A floodlight mast has four level bars, one above the other, with four lamps hung from each. The lowest is also the step on which a fitter stands to reach the top row. One design is wanted for all four.

- It spans between two upright side tubes whose inner faces are 3,704 mm apart. They close its ends.
- An arm, a tube with a 30 mm bore, butts on the middle of its back and supports it there.
- Lamp brackets 110 mm wide fix to its underside, 460 and 1,380 mm each side of the middle.
- The whole frame leans 15° forward, and the bar with it.
- Standing load: 1,500 N anywhere.
- Gust: 1,000 N on a row.
- Outdoors for decades: neither bar nor arm may trap air or water.
- 240 a year.

The standing fitter sets the section. Worst is a boot in the middle of one half, taken as a simple span of 1,852 mm: 1,500 x 1,852 / 4 = 0.69 kN m.

I use square tube, 40 x 40 x 3 mm. It has flat faces for the brackets and a flat top for a boot, and it resists twisting when a lamp pulls on one side. Its section modulus is about 4,800 mm³, or 144 MPa with the load square to a face. The 15° lean bends it about both axes and raises that to about 170 MPa. S355 leaves a factor of two.

The bar is sawn in one length of 3,704 mm, so it runs unbroken past the arm.

Once welded in, it is a closed tube in a zinc bath. A 20 mm hole in its back, halfway along, opens into the arm's bore. Two 12 mm holes in the underside, 30 mm from the ends and clear of the brackets, let air and zinc through and later drain the water.

The 15° lean sets where the holes lie. In the middle of the underside, the two 12 mm holes would leave water about 2.5 mm deep, some 60 ml, along the low front edge. They lie 9 mm toward the front, which leaves only a film 0.2 mm deep. The arm slopes down to the bar, and a 20 mm hole centred on its bore would leave 5 mm of wall below it, which holds back a little more. So that hole lies 5 mm toward the underside, flush with the bottom of the bore.

The part in FreeCAD (millimetres):

```python
"""Lamp bar. Its back is at -x, its underside at +y."""

import FreeCAD as App
import Part
from FreeCAD import Vector

VENT_D, VENT_END = 12, 30  # galvanising vents in closed tubes
VENT_X = 9  # toward the front edge, which is the lowest as the bar leans
DECK_L = 3800
BAR, BAR_T = 40, 3
PACKER = (13.5, 24, 8)
BAR_L = DECK_L - 2 * (BAR + PACKER[2])
ARM_VENT = 20  # lets the zinc through from arm to bar
ARM_VENT_Y = 5  # toward the underside, flush with the bottom of the arm's bore
X = Vector(1, 0, 0)
Y = Vector(0, 1, 0)


def drill(shape, d, points, way, depth):
    return shape.cut([Part.makeCylinder(d / 2, depth, point, way) for point in points])


def rounded_box(width, height, length, r):
    box = Part.makeBox(width, height, length, Vector(-width / 2, -height / 2, -length / 2))
    corners = [e for e in box.Edges if e.BoundBox.ZLength > length / 2]
    return box.makeFillet(r, corners)


def box_section(width, height, wall, inside_r, length):
    outside = rounded_box(width, height, length, inside_r + wall)
    inside = rounded_box(width - 2 * wall, height - 2 * wall, length, inside_r)
    return outside.cut(inside)


bar = box_section(BAR, BAR, BAR_T, BAR_T / 2, BAR_L)
bar = drill(bar, ARM_VENT, [Vector(0, ARM_VENT_Y, 0)], -X, BAR)
bar = drill(bar, VENT_D, [Vector(VENT_X, 0, side * (BAR_L / 2 - VENT_END)) for side in (-1, 1)], Y, BAR)

result = bar
Part.show(result)
```
